This piece joins a survey drone's fuselage side to its removable left wing. Work in the wing's frame: x outboard from the centre plane, y aft, z up from the chord line, in mm.

The wing's end face is at x 140 and must stop 1 short of yours. Its section runs from y 577 to 925, 12% thick with 2.2% camber. The fuselage side lies near x 120 at the front and 96 at the rear.

Through the face pass:
- a sleeve 28 across at (752, 6.5), fixed here
- a locating pin 6 across at (608, 2), reaching in to x 126
- a connector socket 38 × 14, 12 deep, at (795, 7), with a sponge gasket 52 × 24 × 5 round it
- on the upper surface, latch keepers 22 long and 34 wide at y 655 and 842, set 5 deep, each with two 2.2 screws 28 apart.

Hard pitch commands load the pin with 500 N up or down. Outdoors, 150 a year.

The part must blend two curved bodies and hold four kinds of fitting in exact relation. Sintered nylon forms all the seats in one piece, so nothing is drilled or aligned by hand.

The outer face sits at x 139 with the wing's own section, and swells toward the fuselage. The inside is hollow, with walls of about 1.2 mm and a 1.5 mm face. It is open toward the fuselage, so loose powder falls out.

The pin sits in a boss 11 mm across with a 6.2 mm bore. Over 13 mm of engagement, 500 N gives 500 / (6 × 13) = 6.4 MPa, which nylon bears well. But a boss that stood on the 1.5 mm face alone, clear of the walls above and below, would be too weakly held. The load's middle lies 5.75 mm behind the middle of that face, so it would bend the face with 500 × 5.75 = 2875 N mm. Shared between strips about 20 mm wide above and below the boss, that is 1438 / (20 × 1.5² / 6) = 190 MPa, where sintered nylon breaks at about 45. So the boss has a web 4 mm thick at y 608, from the upper wall to the lower and from the face to the fuselage side. Even one half of that web, 18 mm long, carries the load at 500 / (4 × 18) = 7 MPa. The socket stops on a shoulder at each end, so mating can't push it through. Its gasket lies in a recess 2.5 mm deep and stands out 2.5 mm, to be squeezed across the 1 mm gap. The keeper seats have 1.7 mm pilot holes. A low fence, 2 mm thick, stands between them.

The model, in CadQuery:

```python
"""Left root fairing."""

import math
import cadquery as cq

BOND = 0.15  # glue line
FUSELAGE = ((6, 9, 223, 241, 232, 2, 2), (40, 34, 208, 279, 231, 2, 2.2), (100, 65, 190, 319, 229, 2.1, 2.3),
            (200, 100, 172, 358, 230, 2.2, 2.4), (320, 123, 166, 385, 235, 2.3, 2.5), (450, 130, 168, 398, 243, 2.3, 2.5),
            (600, 127, 176, 399, 251, 2.3, 2.5), (760, 117, 186, 392, 261, 2.3, 2.5), (920, 99, 199, 381, 273, 2.3, 2.5),
            (1070, 77, 216, 367, 286, 2.2, 2.3), (1220, 58, 236, 353, 295, 2.1, 2.1), (1400, 44, 254, 342, 298, 2, 2),
            (1600, 37, 264, 338, 301, 2, 2), (1765, 34, 268, 336, 302, 2, 2))
JOINT_GAP = 1
GASKET_SEAT = 2.5
ROOT_GASKET = (52, 24, 9)


class Panel:
    def __init__(self, span, lead, trail, thick, camber):
        self.span, self.lead, self.trail, self.thick, self.camber = span, lead, trail, thick, camber


WING = Panel((140, 1440), (577, 752), (925, 925), 0.12, 0.022)
INCIDENCE = 1.5
WING_Z = 304
# the fuselage's place in the wing's frame
FUSELAGE_AT = cq.Location((0, WING.trail[0], 0), (1, 0, 0), INCIDENCE) * cq.Location((0, -WING.trail[0], -WING_Z))
EDGE = 0.8  # half the thickness of a trailing edge
WING_FLARE = ((WING.span[0] - JOINT_GAP, 577, 925, 0), (131, 574, 925, 0.5), (122, 569, 926, 2), (113, 564, 928, 5), (104, 566, 929, 9), (94, 574, 929, 13), (84, 584, 927, 17))
FENCE_Y, FENCE = (674, 682, 806, 823), (2, 10)  # a low fence on each root fairing, between the latches: feet and shoulders; thickness and height
SLEEVE_D = 28
JOINER_AT = (752, 6.5)
ROOT_PIN, ROOT_PLUG = (608, 2), (795, 7)  # y, z
WING_LATCH_Y = (655, 842)
PILOT = 1.7  # for 2.2 tapping screws
KEEPER_LENGTH = 23
LATCH_WIDTH = 34
FLANGE = 2.5
LATCH_SCREW_X, LATCH_SCREW_Y = (-12, 32), 14
PLUG = (38, 14)
SOCKET_DEPTH = 12


def slab(x, y, z, r=0):
    """A box between limits; r rounds the edges that run along Z."""
    box = cq.Workplane("XY", origin=(x[0], y[0], z[0])).box(x[1] - x[0], y[1] - y[0], z[1] - z[0], centered=False)
    return (box.edges("|Z").fillet(r) if r else box).val()


def peg(d, a, b):
    a, b = cq.Vector(*a), cq.Vector(*b)
    return cq.Solid.makeCylinder(d / 2, (b - a).Length, a, b - a)


def around(middle, size):
    return middle - size / 2, middle + size / 2


def cut(body, *tools):
    for tool in tools:
        body = body.cut(tool)
    return body


def distances(points):
    """How far along a line of points each of them lies."""
    run = [0]
    for a, b in zip(points, points[1:]):
        run.append(run[-1] + math.dist(a, b))
    return run


def count_to(values, limit):
    return sum(value <= limit for value in values)


def fair(rows):
    """Natural cubic splines through a table of lines: the knots, and the row at any place between them."""
    knots = distances([row[:2] for row in rows])
    steps, count, bends = [b - a for a, b in zip(knots, knots[1:])], len(rows), []
    for column in zip(*rows):
        lead, rest, m = [0] * count, [0] * count, [0] * count
        for i in range(1, count - 1):
            pivot = 2 * (steps[i - 1] + steps[i]) - steps[i - 1] * lead[i - 1]
            kink = (column[i + 1] - column[i]) / steps[i] - (column[i] - column[i - 1]) / steps[i - 1]
            lead[i], rest[i] = steps[i] / pivot, (6 * kink - steps[i - 1] * rest[i - 1]) / pivot
        for i in range(count - 2, 0, -1):
            m[i] = rest[i] - lead[i] * m[i + 1]
        bends.append(m)

    def row(s):
        i = min(max(count_to(knots, s) - 1, 0), count - 2)
        b = (s - knots[i]) / steps[i]
        a = 1 - b
        return [a * p + b * q + ((a ** 3 - a) * m[i] + (b ** 3 - b) * m[i + 1]) * steps[i] ** 2 / 6 for p, q, m in zip(rows[i], rows[i + 1], bends)]
    return knots, row


def solve(rising, target, low, high):
    for _ in range(26):
        middle = (low + high) / 2
        low, high = (middle, high) if rising(middle) < target else (low, middle)
    return (low + high) / 2


def station(lines, y):
    knots, row = lines
    return solve(lambda s: row(s)[0], y, -8, knots[-1] + 8)


def surface(lines, s, t):
    y, half, belly, crown, widest, above, below = lines[1](s)
    c, u = math.cos(t), math.sin(t)
    n, high = (above, crown - widest) if u > 0 else (below, widest - belly)
    r = (abs(c) ** n + abs(u) ** n) ** (-1 / n)
    return half * r * c, y, widest + high * r * u


def skin_point(lines, y, t, inset=0):
    """The point at y that lies inset under the skin, at angle t above the widest line."""
    s = station(lines, y)
    for _ in range(4 if inset else 1):
        p = surface(lines, s, t)
        a = [(q - o) / 0.01 for q, o in zip(surface(lines, s + 0.01, t), p)]
        b = [q - o for q, o in zip(surface(lines, s, t + 0.001), surface(lines, s, t - 0.001))]
        n = (a[1] * b[2] - a[2] * b[1], a[2] * b[0] - a[0] * b[2], a[0] * b[1] - a[1] * b[0])
        n = [v / math.hypot(*n) for v in n]
        s += (y - p[1] + inset * n[1]) / a[1]
    return p[0] - inset * n[0], y, p[2] - inset * n[2]


def ring_points(lines, y, inset):
    """Forty points at even steps round the section, from its right-hand side."""
    turns = [math.pi * (k / 120 - 0.5) for k in range(121)]
    middle = station(lines, y)
    run = distances([surface(lines, middle, t) for t in turns])
    half = []
    for k in range(21):
        s = run[-1] * k / 20
        i = min(count_to(run, s), 120) - 1
        half.append(skin_point(lines, y, turns[i] + math.pi / 120 * (s - run[i]) / (run[i + 1] - run[i]), inset))
    points = half + [(-x, y, z) for x, _, z in half[-2:0:-1]]
    return points[30:] + points[:30]


def ring(points):
    return cq.Wire.assembleEdges([cq.Edge.makeSpline([cq.Vector(*p) for p in points], periodic=True, parameters=list(range(len(points) + 1)))])


def hull(rows, y0, y1, inset=0):
    """The solid inside the skin, less inset, from y0 to y1."""
    lines = fair(rows)
    knots, row = lines
    first, last = station(lines, y0), station(lines, y1)
    marks = [first, *(k for k in knots if first + 9 < k < last - 9), last]
    parts = [max(3, math.ceil((b - a) / 60)) for a, b in zip(marks, marks[1:])]
    places = [row(a + (b - a) * k / n)[0] for a, b, n in zip(marks, marks[1:], parts) for k in range(n)]
    return cq.Solid.makeLoft([ring(ring_points(lines, y, inset)) for y in (y0, *places[1:], y1)])


def edges_at(panel, x):
    f = (x - panel.span[0]) / (panel.span[1] - panel.span[0])
    return [a + f * (b - a) for a, b in (panel.lead, panel.trail)]


def foil_point(lead, trail, thick, camber, v, inset=0):
    """(y, z) on a NACA four-figure section; v runs from -1 at the lower trailing edge, round the nose, to 1."""
    def plain(v):
        u, chord = v * v, trail - lead
        half = 5 * thick * chord * (0.2969 * abs(v) - 0.126 * u - 0.3516 * u ** 2 + 0.2843 * u ** 3 - 0.1036 * u ** 4) + EDGE * u
        return lead + chord * u, 4 * camber * chord * u * (1 - u) + math.copysign(half, v)
    (y, z), a, b = plain(v), plain(v - 1e-5), plain(v + 1e-5)
    step = math.dist(a, b)
    return y + inset * (b[1] - a[1]) / step, z - inset * (b[0] - a[0]) / step


def foil_edge(x, section, side, inset=0, end=1):
    at = lambda k: cq.Vector(x, *foil_point(*section, side * end * k / 20, inset))
    ways = [cq.Vector(0, 0, side * (at(0.01) - at(0)).Length * 100), (at(20.01) - at(20)) * 100]
    return cq.Edge.makeSpline([cq.Vector(x, at(0).y, 0), *map(at, range(1, 21))], tangents=ways, parameters=list(range(21)), scale=False)


def foil(x, section, inset=0, end=1):
    upper, lower = (foil_edge(x, section, side, inset, end) for side in (1, -1))
    return cq.Wire.assembleEdges([upper, cq.Edge.makeLine(upper.endPoint(), lower.endPoint()), lower])


def section_at(panel, x):
    return *edges_at(panel, x), panel.thick, panel.camber


def height(panel, x, y, side, inset=0):
    section = section_at(panel, x)
    return foil_point(*section, side * solve(lambda v: foil_point(*section, side * v, inset)[0], y, 0, 1), inset)[1]


def flare(panel, stations, inset=0, end=1):
    return cq.Solid.makeLoft([foil(x, (lead, trail, panel.thick, panel.camber), inset - swell, end) for x, lead, trail, swell in stations])


def wing_latch_at(y):
    x, reach = WING.span[0], LATCH_WIDTH / 2
    fore, aft = (height(WING, x, y + d, 1) for d in (-reach, reach))
    return cq.Location((x, y, height(WING, x, y, 1)), (1, 0, 0), math.degrees(math.atan2(aft - fore, 2 * reach)))


ROOT_PLUG_AT = cq.Location(cq.Plane.named("YZ", (WING.span[0] - 0.15, *ROOT_PLUG)))


def keeper_pocket(at):
    return [slab((-KEEPER_LENGTH - 0.3, 2), around(0, LATCH_WIDTH + 0.6), (-2 * FLANGE, 20)).moved(at),
            *(peg(PILOT, (LATCH_SCREW_X[0], y, 0), (LATCH_SCREW_X[0], y, -12.5)).moved(at) for y in (-LATCH_SCREW_Y, LATCH_SCREW_Y))]


def plug_pocket(at, z, size=PLUG, wall=0.1):
    """The seat of a plug (z above 0) or socket (below); with a wall, the boss round it."""
    return slab(around(0, size[0] + 2 * wall), around(0, size[1] + 2 * wall), z).moved(at)


def socket_at(at):
    """A field socket stands off from its plug by the joint's gap."""
    return at * cq.Location((0, 0, -JOINT_GAP))


def shouldered(at, depth):
    """A seat so deep, with a shoulder at each end for the plug or socket to stop on, and a way through for its wires."""
    side = math.copysign(1, depth)
    return [plug_pocket(at, sorted((-5 * side, depth))), plug_pocket(at, sorted((0, depth + 3 * side)), (PLUG[0] - 3, PLUG[1]))]


def make_left_root_fairing():
    """In the wing's frame. Takes the sleeve, the locating pin, the socket with its gasket, and two keepers."""
    face, latches, socket = WING_FLARE[0][0], [wing_latch_at(y) for y in WING_LATCH_Y], socket_at(ROOT_PLUG_AT)
    seat = lambda wall, z: slab(around(0, ROOT_GASKET[0] + 2 * wall), around(0, ROOT_GASKET[1] + 2 * wall), z, ROOT_GASKET[2] + wall).moved(socket)
    floor = face - GASKET_SEAT - socket.toTuple()[0][0]
    top = lambda y, rise: (y, height(WING, WING.span[0], y, 1) + rise)

    hollow = cq.Workplane(obj=flare(WING, WING_FLARE, 1.2, 0.96)).intersect(slab((90, face - 1.5), (500, 1000), (-60, 80)))
    hollow = cut(
        hollow,
        peg(SLEEVE_D + 5, (80, *JOINER_AT), (face, *JOINER_AT)),
        slab((80, face), around(JOINER_AT[0], 4), (-60, 80)),
        peg(11, (face - 15, *ROOT_PIN), (face, *ROOT_PIN)),
        slab((80, face), around(ROOT_PIN[0], 4), (-60, 80)),  # a web ties the pin's boss to both walls
        plug_pocket(socket, (-SOCKET_DEPTH - 1.5, 1), wall=1.4),
        slab(around(0, ROOT_GASKET[0] + 3), (-40, 40), (floor - 1.5, 1)).moved(socket),
        *(slab((-KEEPER_LENGTH - 2, 1), around(0, LATCH_WIDTH + 4), (-14, 25)).moved(at) for at in latches),
    )

    crest, foot = ([top(a + (b - a) * k / 4, rise) for k in range(5)] for a, b, rise in ((*FENCE_Y[1:3], FENCE[1]), (*FENCE_Y[::3], -0.6)))
    fence = (
        cq.Workplane("YZ", origin=(face, 0, 0))
        .spline(crest)
        .lineTo(*foot[-1])
        .spline(foot[-2::-1], includeCurrent=True)
        .close()
        .extrude(-FENCE[0])
    )

    fairing = cq.Workplane(obj=flare(WING, WING_FLARE)).union(fence)
    return cut(
        fairing,
        hollow,
        hull(FUSELAGE, 530, 960, -BOND).moved(FUSELAGE_AT),
        peg(SLEEVE_D + 0.2, (80, *JOINER_AT), (face + 1, *JOINER_AT)),
        peg(6.2, (face - 16, *ROOT_PIN), (face + 1, *ROOT_PIN)),
        seat(0.3, (floor, 2)),
        *shouldered(socket, -SOCKET_DEPTH),
        *(tool for at in latches for tool in keeper_pocket(at)),
    )


result = make_left_root_fairing()
```
